When the fan of a robot vacuum cleaner stops, dirt must not fall back out of the bin. Please design what closes the bin's inlet.

The inlet is an opening in the bin's floor, 57 mm wide and 12 mm from front to rear, with 1.5 mm corner radii. Air and dirt come up through it at 10 l/s. The floor around it is flat, and the bin's front wall rises 3 mm ahead of the opening. The bin's ceiling is 13.3 mm above the floor.

It has to open by the airstream alone, close by itself and survive fluff, grit and rinsing with water. The bin is clear polycarbonate. Plan for 100,000 a year.

The simplest valve is a flap that is its own hinge. I cut it from 0.8 mm EPDM sheet with a steel-rule die: a plain rectangle of 61 × 16 mm with 1 mm corners, with no pin or spring to catch fluff. EPDM stands water and stays supple.

Through 57 × 12 mm the air moves at about 15 m/s, so its dynamic pressure is 0.5 × 1.2 × 15² = 135 Pa. The rubber's own weight is only about 10 Pa, but its stiffness counts for more. At a modulus of 4 MPa, the other 125 Pa raise the tip of a strip 14 mm long by 125 × 0.014⁴ / (8 × 4,000,000 × 0.0008³ / 12) = 0.0035 m, or 3.5 mm. Through so narrow a gap the air runs faster and pushes harder. With the tip about 7 mm up, the gap at the rear and sides is about 500 mm², which gives 20 m/s and 240 Pa, about what that bend needs. So the stream does lift the flap, but only about half open and at a cost of roughly 250 Pa, and weight and stiffness lay it down again.

The flap overlaps the opening by 2 mm at each side and 1.5 mm at the rear. In front it has 2.5 mm, of which 2 mm is glued to the floor as the root. There is only 3 mm up to the front wall: a front of 3.2 mm would run 0.2 mm into it, while 2.5 mm leaves a gap of 0.5 mm for errors in cutting and placing the flap. About 14 mm stays free to bend. Even at 55 degrees the tip rises 14 × sin 55 = 11.5 mm, which stays below the ceiling.

The part in CadQuery (millimetres):

```python
"""Inlet flap, placed as in the robot: x runs across, the front is toward -y, and the bin's floor is at z = 50.1. THROAT is the opening: x0, x1, y0, y1."""

import cadquery as cq

THROAT = (-54, 3, -79, -67)
BIN_T = 3
BIN_STEPS = ((-63.5, 47.1), (-40, 24))

FLAP_T = 0.8
FLAP_Z = BIN_STEPS[0][1] + BIN_T

x0, x1 = THROAT[0] - 2, THROAT[1] + 2
y0, y1 = THROAT[2] - 2.5, THROAT[3] + 1.5  # the front stops 0.5 short of the bin's wall

result = (
    cq.Workplane("XY", origin=((x0 + x1) / 2, (y0 + y1) / 2, FLAP_Z))
    .rect(x1 - x0, y1 - y0)
    .extrude(FLAP_T)
    .edges("|Z")
    .fillet(1)
)
```
